Below a delivery robot's front panel, the body has to close down to its narrower base. That is this piece, 40 a year.

Axes: x from the middle, y forward from the body's middle, z above ground. The frame's two uprights end at z 436, reach x ±198, and have their front edge at y 383. The body's corner covers close round the frame's outside: seen from the front, their edge climbs from x ±161, z 333 to x ±198, z 366, rounded by 20 and 36 mm. The front panel lies on a plane at y 350.5, with its lower edge at z 345 and its sides at x ±148; your piece carries that edge.

The base's cover is a flat face at y 302. From (±112, 302) to (±169, 345) its corners run outward, up to z 332, with a radius of 25 mm where they leave the flat. Above them a collar stands up to the deck: it slants from (±112, 302) to (±125.5, 312.2), and runs on at y 312.2 to x ±158.5. The deck's underside is at z 370, with screw holes at (±70, 342).

Cables come out of the base's cover and rise through the deck, between x -35 and 35 and above z 339. The rubber rim round them stands 1.5 mm out from the cover, and reaches down to z 336.5 and out to x ±37.5. A 2 mm light lead goes forward at x -20, z 354. Spills run off the deck's edge into this space. Expect rain and shoes.

The piece joins a wide bevelled frame to a flat base cover, so every section differs. Printing in PA12 powder gives that shape without a mould, and 40 a year would never repay one.

The upper part continues the frame: a 3 mm wall with its front edge at y 383, sloping back to a 12 mm seat behind the panel's edge. Under it a hollow wedge tapers back and down to z 287, half a millimetre in front of the base's cover. It widens ahead of the base's slanted corners and keeps clear of them. The wedge's upper rear corners stand at x ±104, where the rounding of the base's corners begins and the half millimetre is kept: at x ±108 that rounding would leave only 0.1 mm, less than printed parts vary.

Two lugs reach up to the deck at x ±70, outside the cables' way, and tapping screws from above enter 3.3 mm pilots, 14 deep. So no screw shows.

A 4 mm hole passes the light's lead. Spills would collect in the wedge, so two 3 mm holes drain its lowest edge. The piece is drawn turned by 40°, as it lies in the printer's room.

The model, in build123d:

```python
"""Front chin."""

import functools
import math
from build123d import *

BASE_Y = 16  # the base's middle lies behind the body's
DECK_Z = 370
BASE_X = 160
BASE_END = 318
HORN = [(112, BASE_END), (169, 361), (214, 311), (187, 283)]
BODY_X, BODY_Y, BODY_Z0, BODY_Z1 = 250, 377, 333, 956
CHAMFER = 52
CORNER_R = 100
CORE_X = BODY_X - CHAMFER
WALL, SEAM = 3, 0.3
BROW_Z = 909
JAMB_Z0 = 436
LIP_Y, LIP_X, LIP_Z0, LIP_Z1 = 383, 182, 338, 880
PANEL_Y = 350.5
PANEL_X = 148
PANEL_Z0 = 345
PANEL_Z1 = 850
PANEL_R = 32
BROW_Y, BROW_X, CHIN_Z = 410, 150, 287
CHIN_SCREWS = [(-70, 342), (70, 342)]
LIGHT_W = 16
FRONT_LEAD = (20, PANEL_Z0 + 1 + LIGHT_W / 2)
PILOT = {2.9: 2.3, 4.2: 3.3}  # for tapping screws in PA12
X, Y, Z = Vector(1, 0, 0), Vector(0, 1, 0), Vector(0, 0, 1)
CUT, KEEP = Mode.SUBTRACT, Mode.INTERSECT
ON_END = (Align.CENTER, Align.CENTER, Align.MIN)


def across(axis, at):
    """The sketch plane across an axis: (y, z) across x, (x, z) across y, (x, y) across z."""
    return {"x": Plane.YZ.offset(at), "y": Plane.XZ.offset(-at), "z": Plane.XY.offset(at)}[axis]


def outline(corners):
    """A sketch through corners (u, v), or (u, v, radius) where they are rounded."""
    with BuildSketch() as sketch:
        Polygon(*[corner[:2] for corner in corners], align=None)
        for u, v, radius in [corner for corner in corners if len(corner) == 3]:
            fillet(sketch.vertices().sort_by_distance((u, v, 0))[0], radius)
    return sketch.sketch


def both_sides(half):
    """The corners of one side, followed by their mirror image."""
    return half + [(-u, *rest) for u, *rest in half[::-1]]


def oblong(length, width, radius, at=(0, 0)):
    with BuildSketch() as sketch:
        with Locations(at):
            if 2 * radius < min(length, width):
                RectangleRounded(length, width, radius)
            else:
                SlotOverall(max(length, width), min(length, width), rotation=90 * (width > length))
    return sketch.sketch


def prism(axis, start, end, shape, mode=Mode.ADD):
    sketch = outline(shape) if isinstance(shape, list) else shape
    extrude(across(axis, start) * sketch, amount=end - start, dir={"x": X, "y": Y, "z": Z}[axis], mode=mode)


def lofted(axis, sections, mode=Mode.ADD):
    loft([across(axis, at) * outline(corners) for at, corners in sections], ruled=True, mode=mode)


def block(x0, x1, y0, y1, z0, z1, mode=Mode.ADD):
    with Locations(((x0 + x1) / 2, (y0 + y1) / 2, (z0 + z1) / 2)):
        Box(abs(x1 - x0), abs(y1 - y0), abs(z1 - z0), mode=mode)


def seats(way, points):
    return [Plane(point, z_dir=way).location for point in points]


def level(points, z):
    return [(x, y, z) for x, y in points]


def bosses(diameter, length, way, points, mode=Mode.ADD):
    with Locations(*seats(way, points)):
        Cylinder(diameter / 2, length, align=ON_END, mode=mode)


def holes(diameter, depth, way, points):
    bosses(diameter, depth, way, points, CUT)


def nested(turn, piece):
    """A long cover as it lies across the printer's room."""
    with BuildPart() as lying:
        add(turn * piece)
    return lying.part


NEST_END = Rot(0, 0, 40)


def corner_y(z):
    """How far the body reaches along y at a height in its top corner."""
    return BODY_Y - CORNER_R + math.sqrt(CORNER_R ** 2 - max(z - BODY_Z1 + CORNER_R, 0) ** 2)


def front_view(inset):
    """The outline of the black surround, seen from the front."""
    low = 0.41 * inset
    return both_sides([(CORE_X - 37 - low, BODY_Z0 + inset, 20), (CORE_X - inset, BODY_Z0 + 33 + low, 36 - inset), (CORE_X - inset, BODY_Z1 + 10)])


def panel_outline(grow):
    x, z0, z1 = PANEL_X + grow, PANEL_Z0 - grow, PANEL_Z1 + grow
    return both_sides([(x - 8, z0, 6), (x, z0 + 8, 6), (x, z1, PANEL_R + grow)])


def recess(wall, mode):
    """The bevelled recess for the front panel, or the back of its wall."""
    x, z0, z1 = LIP_X + 1.4 * wall, LIP_Z0 - wall, LIP_Z1 + 1.4 * wall
    lip = both_sides([(x - 31, z0, 22), (x, z0 + 30, 25), (x, z1, PANEL_R + 10 + wall)])
    throat = panel_outline(1.4 * wall)
    prism("y", PANEL_Y - wall, LIP_Y - 30, throat, mode)
    lofted("y", [(LIP_Y - 30, throat), (LIP_Y, lip)], mode=mode)


def end_plan(z, knee_x, front, radius, inset, back):
    """A level section through the frame."""
    x = CORE_X - SEAM / 2 - inset
    return z, both_sides([(x, back), (x, corner_y(z + inset) - 0.5 * inset), (knee_x - 0.5 * inset, front - inset, radius - inset)])


def surround_body(inset, back, mode):
    spring = BODY_Z1 - CORNER_R
    sections = [end_plan(spring - inset, CORE_X - 8, LIP_Y, 10, inset, back), end_plan(LIP_Z1 - 7, CORE_X - 12, LIP_Y, 14, inset, back),
                end_plan(LIP_Z1 + 7 + inset / 3, CORE_X - 22, LIP_Y, 24, inset, back), end_plan(BROW_Z, BROW_X, BROW_Y - 2 - inset / 2, 40, inset, back)]
    prism("z", BODY_Z0, spring - inset, sections[0][1], mode)
    lofted("z", sections, mode=mode)
    prism("y", back - 1, BROW_Y, front_view(SEAM / 2 + inset - 0.01), KEEP)


@functools.cache
def surround():
    """The black frame round an end panel, before it is parted."""
    back = PANEL_Y - WALL
    with BuildPart() as room:
        surround_body(WALL, back - 1, Mode.ADD)
        recess(WALL, CUT)
    with BuildPart() as frame:
        surround_body(0, back, Mode.ADD)
        add(room.part, mode=CUT)
        recess(0, CUT)
        prism("y", back - 1, PANEL_Y, oblong(2 * PANEL_X - 24, PANEL_Z1 - PANEL_Z0 - 24, PANEL_R - 12, (0, (PANEL_Z0 + PANEL_Z1) / 2)), CUT)
    return frame.part


cover_y = BASE_END - BASE_Y

root, back = HORN[0][0] - 4, cover_y + 0.5
flare = min(40, 1.3 * (LIP_Y - 26 - back))

def wedge(inset):
    """Its rear corners stand where the rounding of the base's corners begins."""
    y = back + inset
    return [(CHIN_Z + 1.5 * inset, both_sides([(root - 4 - inset, y), (root - 3 - inset, y + 1), (root - 4 - inset, y + 2.5)])),
            (BODY_Z0 + SEAM + inset,
             both_sides([(root - 4 - inset, y), (root + flare - 1.5 * inset, y + 0.78 * flare), (root + 30 - inset, LIP_Y - 6 - inset)]))]
with BuildPart() as foot:
    add(surround())
    block(-BODY_X, BODY_X, 0, BROW_Y, 0, JAMB_Z0, KEEP)
    prism("z", BODY_Z0 + SEAM / 2, BODY_Z0 + WALL,
          both_sides([(root - 8, back), (root, back), (root + 10, back + 10), (BASE_X - 8, back + 10), (BASE_X - 8, LIP_Y - 8)])[1:-1])
    lofted("z", wedge(0))
    lofted("z", wedge(WALL + 0.5), mode=CUT)
    for x, y in CHIN_SCREWS:  # lugs under the deck
        prism("x", x - 6, x + 6, [(y - 5, DECK_Z), (y - 5, BODY_Z0 + 8), (PANEL_Y - 1, BODY_Z0 + 8), (PANEL_Y - 1, DECK_Z)])
    holes(PILOT[4.2], 14, -Z, level(CHIN_SCREWS, DECK_Z))
    holes(4, WALL + 1, -Y, [(-FRONT_LEAD[0], PANEL_Y, FRONT_LEAD[1])])
    holes(3, 8, Z, [(x, back + 5.5, CHIN_Z) for x, _ in CHIN_SCREWS])  # a spill that runs off the deck drains here

result = nested(NEST_END, foot.part)
```
